A centrifuge motor runs at up to 7000 rpm on three soft mounts, and this part joins them. Measured from the motor's axis:
- Motor: 35 mm across, stands on top, four M3 holes on a 25 mm circle, at 45° to the axes. Its lower end must stay free in the middle.
- Mounts: at radius 40 mm, at 60°, 180° and 300°. Each is a rubber cup with a groove 15 mm across and 3 mm wide, between lips of up to 20 mm across.
- Braking torque is 0.3 N m.
- Samples may differ by 0.1 g at 60 mm radius. The hanging unit should hardly move from that, and motor, rotor and samples weigh only about 190 g.
- Neighbours leave 50 mm to front and rear, 57 mm to the left and 37 mm to the right, and the unit sways 0.8 mm.
- Indoor use, some damp; 10,000 a year.

Here weight helps. Above its resonance, a hanging unit moves by the unbalance divided by its mass: 0.1 g × 60 mm over 190 g is 0.03 mm. A steel plate of 107 g cuts that to 0.02 mm, where an aluminium one of this size would add only a third as much.

So it is 3 mm DC01 steel, which also fits the cups' grooves. One stroke of a compound die pierces and blanks it, and zinc keeps off rust.

The outline is a triangle with corners of 12.5 mm radius about the mounts. That leaves 5 mm of steel round each 15 mm hole, and backs the whole of the 20 mm lips. It reaches 47 mm to front and rear, 52.5 to the left and 32.5 to the right, inside the room given.

Four 3.4 mm holes take the motor's screws, and an 8 mm hole clears its lower end. Braking puts 0.3 / (3 × 0.04) = 2.5 N on each mount, which is little for this plate.

CAD program (OpenSCAD, mm):

```openscad
// Motor plate.

$fn = 96;

MOTOR_PCD = 25;
PLATE_T = 3;
PLATE_CORNER = 12.5;
PLATE_HOLE = 15;
MOUNT_R = 40;

module polar(r, angles) {
    for (a = angles)
        rotate(a) translate([r, 0]) children();
}

module mounts() {
    polar(MOUNT_R, [60, 180, 300]) children();
}

module motor_holes() {
    polar(MOTOR_PCD / 2, [45, 135, 225, 315]) children();
}

module plan() {
    difference() {
        hull() mounts() circle(PLATE_CORNER);
        circle(4);
        mounts() circle(PLATE_HOLE / 2);
        motor_holes() circle(1.7);
    }
}

linear_extrude(PLATE_T) plan();
```
